In a robot's wrist, a belt pulley must turn the wave generator of a small strain wave reducer. This shaft links them at up to 5,500 rpm and 0.46 N m peak, with about 80 N of belt pull.

Positions in mm from the reducer's input face, positive into the reducer:

- Pulley: bore 8 H7 with a 3 mm keyway, from -21.5 to -8.5. The belt's middle is at -18.
- Lip seal for a 10 mm shaft: -7.5 to -4.5. It keeps the reducer's grease in.
- Ball bearing 10 x 19 x 5: -3.5 to 1.5. It is fitted from the pulley's end.
- Wave generator: bore 8 with a 3 mm keyway, from 3 to 12. It must be held both ways.
- Ball bearing 5 x 11 x 5: 16 to 21. A shim of 0.6 mm nominal in front of it sets the end float.

Quantity: 300 a year.

Everything slides on from one end or the other, so the diameters step up to a collar in the middle. The collar is 12.5 mm across, from 1.5 to 3 mm. The larger bearing rests on one side of it and the wave generator on the other. A groove 6 mm across, at 12 mm, takes a clip that holds the generator.

C45 turns well and can be hardened locally. The seal's track is induction hardened, because the lip rubs there at π x 0.01 x 5,500 / 60 = 2.9 m/s. The track and both journals are plunge ground. The track measures 9.95 mm, so the 10 mm bearing passes over it without scraping. The journals are 10.005 and 5.005 mm, for a light press fit.

Two milled keyways, 3 x 8 mm and 1.8 mm deep, drive pulley and generator. In the 6.2 mm core beside a keyway, 0.46 N m gives 10 MPa. The belt's 80 N, 17 mm outside the first bearing's middle, adds about 45 MPa of bending at the generator's keyway.

CAD program (FreeCAD, mm):

```python
"""J5 input shaft."""

import FreeCAD as App
import Part
from FreeCAD import Vector

SMALL_TIGHT = 0.005
TRACK_RELIEF = 0.05  # a seal's track is so much under size, within its h11, that the bearing passes without touching it
PLAY = 0.04
SHAFT_KEY, KEY_SUNK = (3, 8), 0.6  # DIN 6885 A, side and length; 8 mm servo shafts take a 3
REDUCER_LENGTH, REDUCER_SHAFT = 25, 8
OUTPUT_HUB = 9
BEARINGS = {"6800": (10, 19, 5), "685": (5, 11, 5)}
INPUT_BEARINGS = ("6800", "685")  # in the cap, in the output flange
COLLAR_FROM, GENERATOR_FROM = 1.5, 3  # an input shaft's collar lies between these
CLIP = (6, 12, 0.7)  # DIN 6799: groove, outside, thickness
SHIM = 0.6
BELT_WIDTH, BELT_HUB, BELT_FLANGE = 6, 6, 1
STAGE_START = 14.5  # where the teeth begin, behind the fixed face


def steps(start, *stages):
    """(radius, height) points of diameters that follow each other; a stage is (diameter, where it ends)."""
    points = []
    for d, end in stages:
        points += [(d / 2, start), (d / 2, end)]
        start = end
    return points


def section(outside, edge):
    """The half section of a turned piece, with a lead-in on every outer corner."""
    loop = outside + [(0, outside[-1][1]), (0, outside[0][1])]
    loop = [Vector(r, 0, z) for r, z in loop]
    points = []
    for a, b, c in zip(loop[-1:] + loop, loop, loop[1:] + loop[:1]):
        into, out = (b - a).normalize(), (c - b).normalize()
        size = min(edge, 0.6 * (b - a).Length, 0.6 * (c - b).Length)
        if b.x > 0 and into.cross(out).y < -0.99:
            points += [b - into * size, b + out * size]
        else:
            points.append(b)
    return Part.Face(Part.makePolygon(points + points[:1]))


def pulley_length():
    return BELT_HUB + BELT_WIDTH + 1 + BELT_FLANGE


def hub_face():
    """Where the driven pulley's hub ends, toward its reducer."""
    return BELT_HUB - STAGE_START


def key_middle(face, way=1):
    """Of a key that begins just inside a hub's face."""
    return face + way * (SHAFT_KEY[1] / 2 + 0.5)


def make_key(d, z):
    side, length = SHAFT_KEY
    x, r, h = d / 2 - KEY_SUNK * side, side / 2, (length - side) / 2
    outline = Part.Wire([
        Part.LineSegment(Vector(x, r, z - h), Vector(x, r, z + h)).toShape(),
        Part.Arc(Vector(x, r, z + h), Vector(x, 0, z + h + r), Vector(x, -r, z + h)).toShape(),
        Part.LineSegment(Vector(x, -r, z + h), Vector(x, -r, z - h)).toShape(),
        Part.Arc(Vector(x, -r, z - h), Vector(x, 0, z - h - r), Vector(x, r, z - h)).toShape(),
    ])
    return Part.Face(outline).extrude(Vector(side, 0, 0))


def input_keys():
    """Under the pulley and under the wave generator."""
    return key_middle(hub_face(), -1), key_middle(GENERATOR_FROM)


def clip_groove():
    """Diameter, from and to."""
    groove, _, thick = CLIP
    start = GENERATOR_FROM + SHAFT_KEY[1] + 1
    return groove, start, start + thick + 0.05


def input_shaft_profile():
    big, small = (BEARINGS[name] for name in INPUT_BEARINGS)
    seat, neck = COLLAR_FROM - big[2], REDUCER_LENGTH - OUTPUT_HUB
    d, shoulder = REDUCER_SHAFT - PLAY / 2, hub_face()
    return section(steps(shoulder - pulley_length(),
                         (d, shoulder),
                         (big[0] - TRACK_RELIEF, seat),  # seal track
                         (big[0] + SMALL_TIGHT, COLLAR_FROM),
                         (big[0] + 2.5, GENERATOR_FROM),
                         (d, neck - 1.5),
                         (small[0] + 1.8, neck - SHIM),  # the shim touches the inner ring only
                         (small[0] + SMALL_TIGHT, neck + small[2])), edge=0.3)


def input_shaft():
    d = REDUCER_SHAFT
    shaft = input_shaft_profile().revolve(Vector(0, 0, 0), Vector(0, 0, 1), 360)
    groove, start, end = clip_groove()
    ring = Part.makeCylinder(d / 2, end - start, Vector(0, 0, start))
    ring = ring.cut(Part.makeCylinder(groove / 2, end - start, Vector(0, 0, start)))
    shaft = shaft.cut(ring)
    for z in input_keys():
        shaft = shaft.cut(make_key(d, z))
    return shaft


result = input_shaft()
Part.show(result)
```
